Rain must not creep under the canopy of a drone where it meets the hub's upper plate. The plate has six ends, each 42 mm wide and 170 mm from the centre, at 0, 50, 130, 180, 240 and 300 degrees, joined by straight sides with 16 mm corner radii. The canopy's rim is 1.5 mm wide, follows the plate's edge, and stands 2 mm above the plate once its screws are home. Button heads 5.7 mm wide and 1.65 mm high stand on the plate near the edge: two at each end, 164 mm out and 17.5 mm off its middle, and one 8 mm in from the middle of each side. The canopy comes off for service while the seal stays on the plate. 120 a year are needed.

A soft seal can take up the unevenness of a thin canopy's rim, so I use closed-cell foam, 3 mm thick. The rim squeezes it by a third, to 2 mm. Its self-adhesive face keeps it on the plate when the canopy is lifted.

It is a 6 mm wide band along the plate's edge, cut by laser in one piece so that there is no joint to leak. The screw heads would lift a plain band, so it has 6.6 mm holes round them, which break out at its inner edge. At the plate's ends that still leaves at least 2.4 mm of foam outside the hole, and the 1.5 mm rim lands wholly on it. The heads are 1.65 mm high and stay below the squeezed foam.

The model, in FreeCAD:

```python
"""Gasket."""

import math
import FreeCAD as App
import Part
from FreeCAD import Vector

HUB_R = 170
BEARINGS = (0, 50, 130, 180, 240, 300)  # directions of the arms from +x, one at each end of the plate
GAPS = [((a + b) / 2, b - a) for a, b in zip(BEARINGS, (*BEARINGS[1:], 360))]  # middle and angle of each bay
HUB_CORNER_R = 16
SPACER_IN = 8
HEAD_ROOM = 6.6
ROOT_R = 190
BRACKET_W = 42
BRACKET_HOLES = [(x, y) for x in (-48, -26) for y in (-17.5, 17.5)]
GASKET_T, GASKET_W = 3, 6


def polar(r, angle):
    return Vector(r * math.cos(math.radians(angle)), r * math.sin(math.radians(angle)), 0)


def bay_edge(angle):
    """From the hub's centre to the plates' edge, between two arms that stand that far apart."""
    return polar(HUB_R, angle / 2).x + polar(BRACKET_W / 2, angle / 2).y


def spot(bearing, x, y):
    return App.Rotation(Vector(0, 0, 1), bearing).multVec(Vector(x, y, 0))


SPACERS = [polar(bay_edge(angle) - SPACER_IN, middle) for middle, angle in GAPS]
ROOT_HOLES = [spot(b, ROOT_R + x, y) for b in BEARINGS for x, y in BRACKET_HOLES]


def hub_outline(inset=0):
    r = HUB_CORNER_R - inset  # the inset corners keep their centres
    corners = []
    for i, b in enumerate(BEARINGS):
        for side, bay in ((-1, GAPS[i - 1][1]), (1, GAPS[i][1])):
            half_turn = bay / 4
            middle = b + side * half_turn
            centre = spot(b, HUB_R, side * BRACKET_W / 2) - polar(
                HUB_CORNER_R / math.cos(math.radians(half_turn)), middle
            )
            corners.append([centre + polar(r, a) for a in (middle - half_turn, middle, middle + half_turn)])

    edges = []
    for corner, following in zip(corners, corners[1:] + corners[:1]):
        edges.append(Part.Arc(*corner).toShape())
        edges.append(Part.LineSegment(corner[2], following[0]).toShape())
    return Part.Face(Part.Wire(edges))


gasket = hub_outline().extrude(Vector(0, 0, GASKET_T))
gasket = gasket.cut(hub_outline(GASKET_W).extrude(Vector(0, 0, GASKET_T)))
for place in ROOT_HOLES + SPACERS:
    gasket = gasket.cut(Part.makeCylinder(HEAD_ROOM / 2, GASKET_T, place))

result = gasket.removeSplitter()
Part.show(result)
```
